A pool robot's handle pivots on sliders that can be reset along the travel. This bracket guides one slider and carries its load into the body. Heights are from the pivot; "out" is from the robot's middle plane.

- The slider is 13 mm wide and 20 high at its flange, its top and bottom each leaning in by 0.5° to leave 19.3 at its outer end, up to 197 out, with a back flange 26 high from 156.8 to 158.8 out. It moves 22 mm each way, needs stops just beyond, and may lie askew by 8°.
- Lift: 200 N upward at 206 out.
- The body offers two studs with pilots, at ±42 mm, ending at 159 out, and flat pads at 147 out, 15 to 25 mm above and 20 to 30 mm below the pivot, about 34 mm either side.
- A lock plate, 64 mm wide, from 150.4 to 154 out, slides down 8 mm from its rest, where its legs end at −21. Two 6 mm springs under it stand at ±17, with feet at −29.
- A clamp for the cover's lower edge screws on at ±22, −21, from 190 out.
- Under water; 8,000 a year.

The lift acts 47 mm outside the studs, a moment of 9.4 N m. The bracket's upper end bears on the body's pads 20 mm above the screws, so with the slider at one end the nearer screw pulls with about 360 N. That calls for a stiff material, and I use glass-filled nylon, moulded.

A 3 mm plate, 98 × 57 mm, carries a tunnel 23 mm deep that guides the slider with 0.2 mm above and below. The slot is 68 mm wide, longer than the travel needs, because a slider lying askew takes more room; small lugs behind the plate stop it 0.6 mm past its end positions. Two rails guide the lock, and a shelf between them seats the springs and stops the lock's legs after 8 mm. Two long bosses take the cover clamp's screws. The slot is formed from behind.

The tunnel's roof is 5 mm thick, where its other walls have 3. The lift tips the slider up against the roof's outer edge with 200 × 47 / 26, or about 360 N. Taken as a beam between the side walls, 68 mm long, 23 deep and 3 thick, the roof would see some 180 MPa, and wet glass-filled nylon breaks at about 100. The 5 mm bring that down to 64 MPa.

The model, in build123d:

```python
"""Handle bracket. x runs along the travel, y up from the pool's floor, with the pivot at y = 173, and z out from the robot's middle plane; names in _Z are heights."""

import math
from functools import cache
from build123d import *

DRAFT = 0.6  # degrees, on bosses and ribs
RIB_BLEND = 1
PILOT_35 = 2.8
CLEAR_42 = 4.6
PIVOT_Z = 173
SLIDER_W, SLIDER_H, SLIDER_OUT, SLIDER_TRAVEL = 13, 20, (156.8, 158.8, 197.2), 22
SLIDER_OVERRUN = 0.6  # past the slider's end positions, to the stops
SLOT_X = (34, 35.5)  # half the slots in bracket and cover, in which the sliders lie askew when the handle is set diagonally
BRACKET_SCREWS, BRACKET_OUT = [(42, PIVOT_Z), (-42, PIVOT_Z)], (147, 159, 162, 185)
LEDGE_SCREWS = [(22, 152), (-22, 152)]
LEDGE_OUT = (190, 197, 200.3)
LOCK_X = 32
LOCK_OUT = (150.4, 154)
LOCK_FOOT_Z = 160
SPRING_X = 17
SPRING_D = 6
SPRING_FITTED = 16
LOCK_MID = sum(LOCK_OUT) / 2


def tan(degrees):
    return math.tan(math.radians(degrees))


def cone(d, z0, z1, at=(0, 0), draft=DRAFT):
    """A round that is d across at z0 and narrows towards z1."""
    base, h = Plane((*at, z0), x_dir=(-3, 4, 0), z_dir=(0, 0, z1 - z0)), abs(z1 - z0)
    return Solid.make_cone(d / 2, d / 2 - h * tan(draft), h, base) if draft else Solid.make_cylinder(d / 2, h, base)


def block(x0, x1, y0, y1, z0, z1):
    return Solid.make_box(abs(x1 - x0), abs(y1 - y0), abs(z1 - z0), Plane((min(x0, x1), min(y0, y1), min(z0, z1))))


def slab(x0, x1, y0, y1, z0, z1, corner=0, draft=DRAFT):
    """A block with round corners that has its size at z0 and narrows towards z1."""
    with BuildPart() as p:
        with BuildSketch(Plane(((x0 + x1) / 2, (y0 + y1) / 2, z0), x_dir=(1, 0, 0), z_dir=(0, 0, z1 - z0))):
            RectangleRounded(abs(x1 - x0), abs(y1 - y0), corner) if corner else Rectangle(abs(x1 - x0), abs(y1 - y0))
        extrude(amount=abs(z1 - z0), taper=draft)
    return p.part.solid()


def bosses(d, z0, z1, spots=((0, 0),), draft=DRAFT, on=(Plane.XY,), mode=Mode.ADD):
    add([plane * cone(d, z0, z1, at, draft) for plane in on for at in spots], mode=mode)


def holes(d, z0, z1, spots=((0, 0),), draft=0, on=(Plane.XY,)):
    bosses(d, z0, z1, spots, draft, on, Mode.SUBTRACT)


def pilots(d, z0, z1, spots=((0, 0),), on=(Plane.XY,)):
    """Cored holes for thread-forming screws, which enter at z0; d is their size halfway down."""
    holes(d + abs(z1 - z0) * tan(DRAFT), z0, z1, spots, DRAFT, on)


def cut(*solids):
    add(list(solids), mode=Mode.SUBTRACT)


def inside_corners(part):
    """The edges along which two faces of a part meet in a sharp inside corner."""
    sides = {}
    for face in part.faces():
        for edge in face.edges():
            sides.setdefault(edge, []).append(face)
    turn = lambda edge, faces: faces[0].normal_at(edge @ 0.5).cross(edge % 0.5).dot(faces[-1].normal_at(edge @ 0.5))
    return ShapeList(edge for edge, faces in sides.items() if turn(edge, faces) > 0.5)


@cache
def make_handle_bracket():
    foot, back, front, mouth = BRACKET_OUT
    x, h, shelf = SLOT_X[0], SLIDER_H / 2 + 0.2, LOCK_FOOT_Z - SPRING_FITTED
    with BuildPart() as bracket:
        add(block(-55, 55, shelf - 9, 204, back, front))
        add(slab(-x - 3, x + 3, PIVOT_Z - h - 3, PIVOT_Z + h + 5, front, mouth, 2, 0.5))  # the roof is thicker, as the lift tips the slider up against it
        add([slab(at - 1.2, at + 1.2, z + 2, PIVOT_Z - h - 1, front, mouth - 1) for at, z in LEDGE_SCREWS])
        bosses(8, front, LEDGE_OUT[0], LEDGE_SCREWS)
        # guides for the lock, and a shelf that seats its springs and stops its legs
        add([slab(s * (LOCK_X + 0.3), s * (LOCK_X + 4.8), shelf - 6, 201, back, foot) for s in (1, -1)])
        add(slab(-LOCK_X - 1, LOCK_X + 1, shelf - 6, shelf + 0.06, back, foot))
        fillet(inside_corners(bracket).filter_by_position(Axis.Z, back - 0.1, front + 0.1), RIB_BLEND)
        add(Solid.fuse(*[slab(-49, 49, shelf - 3, 198, back, end, 5) for end in (foot - 1, 200)]), mode=Mode.INTERSECT)
        add([slab(s * SPRING_X + k * 4.3 - 1, s * SPRING_X + k * 4.3 + 1, shelf - 1, shelf + 4, back, foot + 2) for s in (1, -1) for k in (1, -1)])
        add([slab(s * SPRING_X - 4, s * SPRING_X + 4, shelf - 1, shelf + 4, back, LOCK_MID + SPRING_D / 2 + 0.3) for s in (1, -1)])
        add([slab(s * 24, s * (LOCK_X + 1), z, z + 2.5, back, LOCK_OUT[1] + 0.3) for s in (1, -1) for z in (157, 194)])
        stop = SLIDER_TRAVEL + SLIDER_OVERRUN + SLIDER_W / 2  # the lugs of a slider meet these
        add([slab(s * stop, s * (LOCK_X + 1), PIVOT_Z + k * h, PIVOT_Z + k * (h + 3), back, SLIDER_OUT[0] - 0.6) for s in (1, -1) for k in (1, -1)])
        cut(slab(-x - 0.1, x + 0.1, PIVOT_Z - h - 0.1, PIVOT_Z + h + 0.1, foot, mouth + 1, draft=0.5))
        holes(CLEAR_42, back - 1, front + 1, BRACKET_SCREWS)
        pilots(PILOT_35, LEDGE_OUT[0], LEDGE_OUT[0] - 14, LEDGE_SCREWS)
        holes(4, back, LEDGE_OUT[0] - 16.5, LEDGE_SCREWS, DRAFT)
    return bracket.part


result = make_handle_bracket()
```
